A shaft is wanted that carries a valve's quarter turn up into its switch box, for 50,000 changes. Heights are from the box's joint, on the shaft's axis.

- Drive: the actuator spindle has a slot 4 mm wide, from −42.5 down to −46.5.
- Bearings: 10 mm bores in the box, from −28 to −17 and from 8 to 16. Both must keep water out. The lower half is fitted first, the cover later from above.
- Two switch cams with internal splines, 48 teeth of module 0.3, 3 mm long. They engage from −15.9 to −12.9 and from 1.4 to 4.4. A spring pushes them apart. To reset one, the fitter pushes it inward off its spline and turns it.
- Beacon: its hub has flats 8.1 mm apart, square to the slot, from 25 upward. It is lowered on blind. The hub's hole ends at 38, where the beacon rests on the shaft's end.

The lower end is in the open and gets hosed down. 3,000 a year.

The shaft is a slim part with grooves along its length and one end in the wet, so I turn it from 303 stainless, which cuts easily and needs no coating. It is 84 mm long, and 9.92 mm in diameter where it runs in the 10 mm bores.

The lower end is milled to a 3.9 mm tang. It enters the slot by 3.5 mm, and its play is about 0.6 degrees either way.

Two short splines of 48 teeth carry the cams, so each can be reset in steps of 360/48 = 7.5 degrees. Between them the shaft is plain, which lets a cam slide free and turn.

Three grooves take clips. The middle clip rests on the lower bearing and also stops the lower cam. The top one stops the upper cam, and the bottom one keeps the shaft from lifting out.

An O-ring groove 7.6 mm in diameter lies in each bearing and squeezes a 1.5 mm cord by 20%. The top has flats 8 mm apart, ending in a wedge that turns the beacon into line as it comes down.

The model, in CadQuery:

```python
"""Box shaft."""

from math import acos, cos, degrees, pi, radians, sin, tan
import cadquery as cq

VALVE_Z = 66
PAD_TOP = 120
TOP = 69.5
BOTTOM = 64
PINION_TOP = TOP + 20
DRIVE_SLOT = 4
ACTUATOR_Z = VALVE_Z + PAD_TOP + BOTTOM
DECK_Z = ACTUATOR_Z + TOP
BOX_Z = DECK_Z + 62.5
SHAFT_D = 10
SHAFT_TANG = 5
SHAFT_AF = 8
SHAFT_TIP = 1.5
SHAFT_FLATS_Z = 25
SHAFT_TOP = 38
HUB_BOTTOM = -28
HUB_TOP = -17
SHAFT_WEDGE = (SHAFT_AF - SHAFT_TIP) / 2 / tan(radians(30))
CLIP_GROOVE = 9
CLIP_T = 1.1
SHAFT_FLOAT = 0.6
SHAFT_BOTTOM = ACTUATOR_Z + PINION_TOP - DRIVE_SLOT + 0.5 - BOX_Z
SPLINE_MODULE = 0.3
SPLINE_TEETH = 48
SPLINE_L = 3
TRIP_Z = (HUB_TOP + CLIP_T, 4.4)
SHAFT_CLIPS, SHAFT_SEALS = (HUB_BOTTOM - SHAFT_FLOAT - CLIP_T, HUB_TOP, TRIP_Z[1]), (-22.5, 12)


def polar(r, angle):
    return r * cos(radians(angle)), r * sin(radians(angle))


def flats(af, z0, z1, angle=0):
    """Cutter for two opposite flats, facing x before the turn by the angle."""
    depth = 20
    return (
        cq.Workplane("XY", origin=(0, 0, z0))
        .rarray(af + depth, 1, 2, 1)
        .rect(depth, 60)
        .extrude(z1 - z0)
        .rotate((0, 0, 0), (0, 0, 1), angle)
    )


def groove(floor_d, z0, width):
    return cq.Workplane("XY", origin=(0, 0, z0)).circle(floor_d / 2 + 6).circle(floor_d / 2).extrude(width)


def gear(module, teeth, backlash, z0, z1, tip=1.0):
    """Involute teeth of 20 degrees, one of them on +x."""
    pitch_r = module * teeth / 2
    base, root, top = pitch_r * cos(radians(20)), pitch_r - 1.25 * module, pitch_r + tip * module

    def involute(r):
        return tan(acos(base / r)) - acos(base / r)

    def half(r):
        return degrees((pi * module / 2 - backlash) / (2 * pitch_r) + involute(pitch_r) - involute(r))

    radii = [root + (top - root) * k / 4 for k in range(5)]
    pitch = 360 / teeth
    outline = cq.Workplane("XY", origin=(0, 0, z0)).moveTo(*polar(root, -half(root)))
    for i in range(teeth):
        a = i * pitch
        rise = [polar(r, a - half(r)) for r in radii]
        fall = [polar(r, a + half(r)) for r in reversed(radii)]
        outline = (
            outline.spline(rise[1:], includeCurrent=True)
            .threePointArc(polar(top, a), fall[0])
            .spline(fall[1:], includeCurrent=True)
            .threePointArc(polar(root, a + pitch / 2), polar(root, a + pitch - half(root)))
        )
    return outline.close().extrude(z1 - z0)


SPLINES = [(TRIP_Z[0], TRIP_Z[0] + SPLINE_L), (TRIP_Z[1] - SPLINE_L, TRIP_Z[1])]
SHAFT_GROOVES = [(CLIP_GROOVE, z, CLIP_T + 0.05) for z in (SHAFT_CLIPS[0], SHAFT_CLIPS[1] - 0.05, SHAFT_CLIPS[2])] + [(SHAFT_D - 2.4, z - 1, 2) for z in SHAFT_SEALS]

shaft = cq.Workplane("XY", origin=(0, 0, SHAFT_BOTTOM)).circle((SHAFT_D - 0.08) / 2).extrude(SHAFT_TOP - SHAFT_BOTTOM)
for g in SHAFT_GROOVES:
    shaft = shaft.cut(groove(*g))
for z0, z1 in SPLINES:
    shaft = shaft.union(gear(SPLINE_MODULE, SPLINE_TEETH, 0.05, z0, z1))
shaft = shaft.cut(flats(DRIVE_SLOT - 0.1, SHAFT_BOTTOM, SHAFT_BOTTOM + SHAFT_TANG, 90))
shaft = shaft.cut(flats(SHAFT_AF, SHAFT_FLATS_Z, SHAFT_TOP))
for way in (-1, 1):
    wedge = (
        cq.Workplane("XZ")
        .polyline([
            (way * SHAFT_TIP / 2, SHAFT_TOP),
            (way * SHAFT_AF / 2, SHAFT_TOP),
            (way * SHAFT_AF / 2, SHAFT_TOP - SHAFT_WEDGE),
        ])
        .close()
        .extrude(SHAFT_D, both=True)
    )
    shaft = shaft.cut(wedge)

result = shaft
```
